Two plates of a gauge movement must be held 7 mm apart for life, by two posts per gauge (40,000 a year). The plates are 1.21 mm thick at the rear and 0.91 mm in front, each with a 1.8 mm hole for the post.

Each post does two more jobs. A gear sector swings round it, 4.2 to 4.8 mm in front of the rear plate. The sector's curved window is 3.0 mm wide, and its ends strike the post as stops; allow 10 N there in overload. The outer end of a hairspring is soldered to the post, in a lap of 1.27 mm inside radius. Beyond the plates there is 1.3 mm free at either end. The movement is put together by hand and never opened again.

Since it is never opened, the post can be riveted at both ends, which saves screws and threads. It is cold headed from 2.5 mm C260 brass wire: the wire's own diameter is the body, and a blow for each end forms a 1.75 mm tenon, 2.10 mm long at the rear and 1.78 mm in front. That slips into the plate's 1.8 mm hole by hand; staking then swells it to fill the hole and forms the head, as the program draws it. Brass also takes the hairspring's solder.

The 7 mm between shoulders sets the plates' distance. At 2.5 mm the body leaves 0.25 mm on each side in the sector's window, and 0.02 mm for solder inside the spring's lap. The shoulders are 0.35 mm wide all round. Staked heads of 2.5 x 0.4 mm fit the free space outside the plates.

The stop load is harmless. Treated as a beam resting on both plates, 10 N x 4.5 x 2.5 / 7 = 16 N mm, which is about 10 MPa in the body.

The part in FreeCAD (millimetres):

```python
"""Pillar."""

import FreeCAD as App
import Part
from FreeCAD import Vector

TOP_T = 0.91
PILLAR_L = 7
BASE_T = 1.21
PILLAR_D = 2.5
TENON_D = 1.8
TENON_HEAD = (2.5, 0.4)


def tenon(body, end, direction, d, length, head):
    """Add a tenon on the given end face, through a plate, with its staked head."""
    shank = Part.makeCylinder(d / 2, length, end, direction)
    staked = Part.makeCylinder(head[0] / 2, head[1], end + direction * length, direction)
    return body.multiFuse([shank, staked])


pillar = Part.makeCylinder(PILLAR_D / 2, PILLAR_L)
pillar = tenon(pillar, Vector(0, 0, 0), Vector(0, 0, -1), TENON_D, BASE_T, TENON_HEAD)
pillar = tenon(pillar, Vector(0, 0, PILLAR_L), Vector(0, 0, 1), TENON_D, TOP_T, TENON_HEAD)

result = pillar
Part.show(result)
```
